Six rods hold a hydraulic cylinder together on our milling spindle's tool release. Each change puts 12 kN between the cylinder's rear plate and its front bracket, shared equally by the rods. We want 500,000 changes without the barrel's joints opening.

Take the rear plate's front face as datum. The plate is ductile iron with M6 threads 10.5 mm deep. Ahead of it stands the 117 mm long barrel, then the bracket's wall, 16 mm thick, with 6.6 mm holes. Standard M6 nuts, 5.2 mm high, tighten against the front of that wall inside 17 mm bores.

The rods stand on a 114 mm circle and the barrel is 100 mm across. Splashes of coolant can reach them. At 300 units a year we need 1,800 rods.

Each rod carries 12 / 6 = 2 kN. On an M6 thread's 20.1 mm² that is about 100 MPa, repeated at every tool change. The nut must preload the rod beyond those 2 kN, or the barrel's joints would open. That calls for a strong steel: 42CrMo4, hardened and tempered, with zinc against coolant.

The length adds up from the stack: 9 mm screwed into the plate, 117 mm of barrel, 16 mm of wall, 5.2 mm of nut and 3.8 mm to spare, in all 151 mm. Nine millimetres is one and a half diameters of thread in ductile iron, and stops short of the thread's end.

The shank keeps the 6.35 mm of the stock rod, which passes the 6.6 mm holes and runs 3.8 mm clear of the barrel. Only the ends are turned to 6 mm for their threads, 15 mm long at the nut and 11 mm at the plate.

The model, in FreeCAD:

```python
"""Oil tie rod. Z runs to the rear from the rod's front end, where the nut sits; the rear plate's front face is at z = 142."""

import FreeCAD as App
import Part
from FreeCAD import Vector

OIL_ROD_L = 151
CHAMFER = 0.6

# corners (diameter, z) from front to rear; the M6 x 1 threads (0 to 15 and the last 11 mm) are left plain
OIL_ROD = [
    (0, 0),
    (6 - 2 * CHAMFER, 0),
    (6, CHAMFER),
    (6, 18),
    (6.35, 18.5),
    (6.35, OIL_ROD_L - 14.5),
    (6, OIL_ROD_L - 14),
    (6, OIL_ROD_L - CHAMFER),
    (6 - 2 * CHAMFER, OIL_ROD_L),
    (0, OIL_ROD_L),
]

points = [Vector(d / 2, 0, z) for d, z in OIL_ROD]
profile = Part.Face(Part.makePolygon(points + points[:1]))

result = profile.revolve(Vector(0, 0, 0), Vector(0, 0, 1), 360)
Part.show(result)
```
